Needed: 400 mast uprights a year for a driverless stacker, two to a truck. Each guides two carriage rollers of 88.4 mm diameter, whose outer faces pass 3.8 mm from the upright's web, on which a small side roller in each also runs. They stand 330 mm apart and press fore and aft with 14.5 kN each, in opposite directions; the lower one starts at 120 mm above the floor and the upper one ends at 1960 mm. The upright is welded on a foot block at 69.5 mm and ends under the mast's lid at 2010 mm. A cover is held on its back by six M5 screws, in pairs 72 mm apart at 250, 1000 and 1750 mm. In one of a truck's two uprights, M12 × 1 switches look at the rollers through the web, 16 mm from its centreline toward the forks, at 140 and 1965 mm.

The rollers need two parallel, hard-wearing tracks with little play over nearly two metres. Rolled mast profile comes with them, bought straightened and with its track sized to 88.9 +0.5 mm, so the rollers have 0.5 to 1 mm of play. Welding a channel from plate would distort the very faces that matter.

The section is 114.3 × 50.8 mm and 12.7 thick, in S355. The roller pair puts 14.5 kN × 330 mm = 4.8 kN m into it; over a modulus of 71 600 mm³ that is 67 MPa.

I saw it to 1940.6 mm and drill it in a jig. The cover's screws go in from the track side and are countersunk, because a socket head, 5 mm high, would foul the passing rollers. The switch holes are tapped straight into the web of every upright, so that one piece serves both sides.

CAD program (FreeCAD, mm):

```python
"""Mast channel. Mast profile, bought straightened and with its track sized to 88.9 +0.5 for these rollers; y runs in from its back, and z up from its lower end, which stands 69.45 over the floor; the heights listed for screws and switches count from the floor. In the upright that holds the switches, -x points to the forks."""

import FreeCAD as App
import Part
from FreeCAD import Vector

T8 = 7.94
CLEAR = {3: 3.4, 4: 4.5, 5: 5.5, 6: 6.6, 8: 9, 10: 11, 12: 13.5, 16: 17}  # ISO 273 clearance holes
CHANNEL_W, CHANNEL_H, CHANNEL_T = 114.3, 50.8, 12.7
MAST_FOOT_H = 44.45
MAST_FOOT_LOW = 25
MAST_LOW = MAST_FOOT_LOW + MAST_FOOT_H
POST_SCREWS = [(x, z) for x in (-36, 36) for z in (250, 1000, 1750)]
LIMIT_X = 16
LIMIT_Z = (140, 1965)
CROSSBAR_TOP = 2018
MAST_TOP = CROSSBAR_TOP - T8
SUNK_HEAD = 2.24
X = Vector(1, 0, 0)
Y = Vector(0, 1, 0)
Z = Vector(0, 0, 1)


def rounds(d, z0, z1, points, on):
    """Bosses or bores between two heights over a plane."""
    return [
        Part.makeCylinder(d / 2, abs(z1 - z0), Vector(x, y, min(z0, z1))).transformed(on.toMatrix())
        for x, y in points
    ]


def countersinks(d, z, points, on):
    """Through holes for ISO 10642 screws whose heads lie at z."""
    r, head_r = CLEAR[d] / 2, SUNK_HEAD * d / 2
    sink = head_r - r  # 90 degree head
    holes = []
    for x, y in points:
        hole = Part.makeCylinder(r, z + 1, Vector(x, y, -1))
        hole = hole.fuse(Part.makeCone(r, head_r, sink, Vector(x, y, z - sink)))
        holes.append(hole.transformed(on.toMatrix()))
    return holes


CHANNEL_WEB = App.Placement(Vector(0, 0, -MAST_LOW), App.Rotation(X * -1, Z, Y, "ZXY"))

length = MAST_TOP - MAST_LOW
channel = Part.makeBox(CHANNEL_W, CHANNEL_H, length, Vector(-CHANNEL_W / 2, 0, 0))
channel = channel.cut(
    Part.makeBox(
        CHANNEL_W - 2 * CHANNEL_T,
        CHANNEL_H,
        length + 2,
        Vector(CHANNEL_T - CHANNEL_W / 2, CHANNEL_T, -1),
    )
)
for hole in countersinks(5, CHANNEL_T, POST_SCREWS, CHANNEL_WEB):
    channel = channel.cut(hole)
for hole in rounds(12, 0, CHANNEL_T, [(LIMIT_X, z) for z in LIMIT_Z], CHANNEL_WEB):
    channel = channel.cut(hole)

result = channel.removeSplitter()
Part.show(result)
```
